A pushing rod behind the heel turns the foot tray of an ankle trainer. Two identical cheeks under the tray take the rod's pin between them. Design the cheek. All places are from the ankle axis.
- Pin: 8 mm, at 80 mm radius, 10° below level behind the axis.
- Tray underside: 73 mm below, flat to 30 behind, then curving up at 41 mm outside radius through 80°, and 12 mm straight on. The tray is 3 mm mild steel, and its curved part is 44 mm wide. It has slots 10.2 x 6.2 mm centred 55 ahead and 5 behind.
- A cross rib, 8 mm thick, lies under the tray from 20 to 28 behind. It is notched for the cheek from below, leaving its upper 5 mm whole.
- The base's floor is 116 mm below the axis. Fingers need 25 mm there at every angle; the tray turns from level to 130° toes up.
- Load per cheek with someone standing on the tray: 820 N, down and 9° forward.
- 4,000 a year.

Finger room at every angle means that the outer edge must be an arc about the ankle. I use 90.5 mm, which leaves 25.5 mm to the floor and just holds a 10.5 mm eye round the pin.

That arc makes the cheek thin where it rounds the heel: 90.5 − 84.9 = 5.6 mm deep at the least. Bending on that curve is worst a little lower, 51 mm behind the axis, where the cheek is 6.4 mm deep and the load passes 18.2 mm away. A 6 mm plate on its own sees 820 × 18.2 / (6 × 6.4² / 6) = about 365 MPa there, and beside the rib's notch 820 × 39 / (6 × 8² / 6) = about 500 MPa. Even S355 would yield, so the cheek must not carry the load alone. The upper edge follows the tray's underside and its curve, so that it can be welded all along and the tray shares the load. With a strip of the tray 22 mm wide, half of its curved part, each cheek has a section modulus of about 116 mm³ on the curve and 334 mm³ beside the notch. That gives 820 × 20.3 / 116 = about 145 MPa and 820 × 40 / 334 = about 100 MPa, which S355 bears with room to spare.

The piece is laser-cut, with the 8.2 mm pin hole drilled. Two 10 mm tabs find the tray's slots, and a notch 8.2 mm wide and 5 deep halves it into the rib. Ahead of the arc the edge runs out straight to a low nose 73 mm in front of the ankle, which spreads the load along the floor.

The part in FreeCAD (millimetres):

```python
"""Heel lug. Two of them, tabbed and welded all along under the tray and its tongue, are the crank that the actuator turns. Their rim is an unbroken arc about the ankle. Drawn flat from the ankle axis: a place (y, z), back and up, is drawn as x and y."""

import math
import FreeCAD as App
import Part
from FreeCAD import Vector

AXIS_Z = 120  # ankle axis over the stand's underside
FINGER_GAP = 25.5  # the least under the tray, and between the heel lugs and the stand; ISO 13854 asks 25
STAND_T = 4
TRAY_T = 3
LUG_T = 6
LUG_R = 10.5
EYE_HOLE_D = 8.2
TAB_L = 10
TAB_H = 1.5
TAB_PLAY = 0.2
TRAY_DROP = 73
TRAY_HEEL = 28
HEEL_START, HEEL_R, HEEL_BEND, HEEL_LIP = 30, 38, 80, 12  # the floor runs on as a lined tongue, rolled up between the heel and the drive
HEEL_SWEEP = AXIS_Z - STAND_T - FINGER_GAP  # the rib, the rod's end and all of the lugs behind their nose stay inside this radius, and so clear of the stand's rear cross bar
CRANK_R, CRANK_ANGLE = HEEL_SWEEP - LUG_R, 10  # the actuator's lower eye, and how far it lies below level: the end switches trip at the ends of the range
HEEL_PIN = (CRANK_R * math.cos(math.radians(CRANK_ANGLE)), -CRANK_R * math.sin(math.radians(CRANK_ANGLE)))
LUG_NOSE_ANGLE, LUG_NOSE_L = 12, 55  # forward of plumb, the lugs' rim runs out straight
HEEL_TABS, LUG_LIFT = (-55, 5), TAB_H + 0.5  # the lugs rise so far beside the tongue's end as their tabs go in
HEEL_RIB_T = 8
HEEL_RIB_END = 5
HEEL_RIB_Y = TRAY_HEEL - HEEL_RIB_T / 2


def leaned(point, origin, lean):
    """A place (y, z) in a frame that stands at origin and leans back by lean degrees, seen from outside that frame."""
    c, s = math.cos(math.radians(lean)), math.sin(math.radians(lean))
    return Vector(origin[0] + point[0] * c + point[1] * s, origin[1] - point[0] * s + point[1] * c, 0)


def on_tongue(radius, lip=HEEL_LIP, bend=HEEL_BEND):
    """A place (y, z) on the tongue, so far from the middle of its bend: on its straight lip, or part of the way round the bend."""
    return leaned((lip, -radius), (HEEL_START, TRAY_T - TRAY_DROP + HEEL_R), -bend)


nose, rim_end = leaned((-LUG_NOSE_L, -HEEL_SWEEP), (0, 0), LUG_NOSE_ANGLE), leaned((HEEL_SWEEP, 0), (0, 0), CRANK_ANGLE)
rim_start, eye_front = leaned((0, -HEEL_SWEEP), (0, 0), LUG_NOSE_ANGLE), leaned((-LUG_R, 0), HEEL_PIN, -CRANK_ANGLE)
rim_middle = leaned((HEEL_SWEEP, 0), (0, 0), (CRANK_ANGLE + 90 + LUG_NOSE_ANGLE) / 2)
eye_top = Vector(HEEL_PIN[0], HEEL_PIN[1] + LUG_R, 0)
lip_end = on_tongue(HEEL_R + TRAY_T, HEEL_LIP + LUG_LIFT)
bend_end = on_tongue(HEEL_R + TRAY_T, 0)
bend_middle = on_tongue(HEEL_R + TRAY_T, 0, HEEL_BEND / 2)
bend_start = Vector(HEEL_START, -TRAY_DROP, 0)
nose_top = Vector(nose.x, -TRAY_DROP, 0)

outline = Part.Wire([
    Part.Arc(rim_end, eye_top, eye_front).toShape(),
    Part.LineSegment(eye_front, lip_end).toShape(),
    Part.LineSegment(lip_end, bend_end).toShape(),
    Part.Arc(bend_end, bend_middle, bend_start).toShape(),
    Part.LineSegment(bend_start, nose_top).toShape(),
    Part.LineSegment(nose_top, nose).toShape(),
    Part.LineSegment(nose, rim_start).toShape(),
    Part.Arc(rim_start, rim_middle, rim_end).toShape(),
])
lug = Part.Face(outline).extrude(Vector(0, 0, LUG_T))

nose_middle = nose + Vector(0, 0, LUG_T / 2)
lug = lug.makeFillet(2, [e for e in lug.Edges if e.CenterOfMass.distanceToPoint(nose_middle) < 0.01])

tabs = [Part.makeBox(TAB_L, 2 * TAB_H, LUG_T, Vector(y - TAB_L / 2, -TRAY_DROP - TAB_H, 0)) for y in HEEL_TABS]
lug = lug.multiFuse(tabs).removeSplitter()

rib_slot_w = HEEL_RIB_T + TAB_PLAY
rib_slot = Part.makeBox(rib_slot_w, 2 * HEEL_RIB_END, LUG_T + 2, Vector(HEEL_RIB_Y - rib_slot_w / 2, -TRAY_DROP - HEEL_RIB_END, -1))
eye_hole = Part.makeCylinder(EYE_HOLE_D / 2, LUG_T + 2, Vector(HEEL_PIN[0], HEEL_PIN[1], -1))
lug = lug.cut(rib_slot).cut(eye_hole)

result = lug
Part.show(result)
```
